Behind a transfer cart's battery, two cross members tie the girders together, carry the deck and let charging gas out to the rear. Design the one member used in both places. Measure across from the cart's middle and down from the deck's underside.

1. It fits between girder faces at 325 each side and is welded to them.
2. The deck lies on top. Over one member, fixed deck and a removable hatch meet on its centre line; each needs 25 mm of flat bearing.
3. A cable conduit is welded to that same member's underside, 180 down.
4. Gas passes straight through, at least 148 cm2 (EN 62485-3), in line with eight 50 mm outlets in the rear rail: 48 down, at 80, 145, 210 and 275 each side.
5. One foot of a load, 49 kN, may stand anywhere along it.
6. Water must not collect inside. 80 a year.

A closed section suits a member that is loaded from above and pierced from the side. I take S355 box section, 180 x 100 x 12 mm, sawn to 650. Its 20 mm corner radii leave a flat top 60 wide, so deck and hatch get close to 30 mm each.

Eight 50 mm holes go through both side walls and give 8 x 19.6 = 157 cm2. They sit high, where the gas gathers, and leave 15 mm of wall between them.

The worst place is the hole nearest the middle with the foot right above it: 49 kN x 245 x 405 / 650 = 7.5 kN m. The section left there has about 190 cm3, so bending of the whole tube gives some 40 MPa. The foot also bends the 23 mm strip left above the hole, as a beam held at both ends: 49 kN x 50 mm / 8 = 0.31 kN m on some 2.9 cm3, or about 105 MPa. Even added together, 145 MPa is well below the 355 MPa at which S355 yields.

An 8 mm hole in the underside drains the tube. Sawing and drilling are all it needs before welding.

CAD program (CadQuery, mm):

```python
"""Vented bolster. The origin is the tube's middle, 90 below the deck's underside; X runs across the cart and Z up."""

import cadquery as cq

SIDES = (-1, 1)
RAIL_H = 180
GIRDER_IN = 325
BOLSTER_W = 100
BOLSTER_T = 12
BOLSTER_R = 20
GAS_HOLE = 50
GAS_RISE = 42
GAS_XS = [side * (80 + 65 * k) for side in SIDES for k in range(4)]

length = 2 * GIRDER_IN
gas_xs = GAS_XS

bore = (
    cq.Workplane("XY")
    .box(length, BOLSTER_W - 2 * BOLSTER_T, RAIL_H - 2 * BOLSTER_T)
    .edges("|X")
    .fillet(BOLSTER_R - BOLSTER_T)
)
vent = cq.Workplane("XY").circle(8 / 2).extrude(-RAIL_H)  # vent and drain
gas_holes = (
    cq.Workplane("XZ")
    .pushPoints([(x, GAS_RISE) for x in gas_xs])
    .circle(GAS_HOLE / 2)
    .extrude(BOLSTER_W, both=True)
)

tube = (
    cq.Workplane("XY")
    .box(length, BOLSTER_W, RAIL_H)
    .edges("|X")
    .fillet(BOLSTER_R)
    .cut(bore)
    .cut(vent)
    .cut(gas_holes)
)

result = tube
```
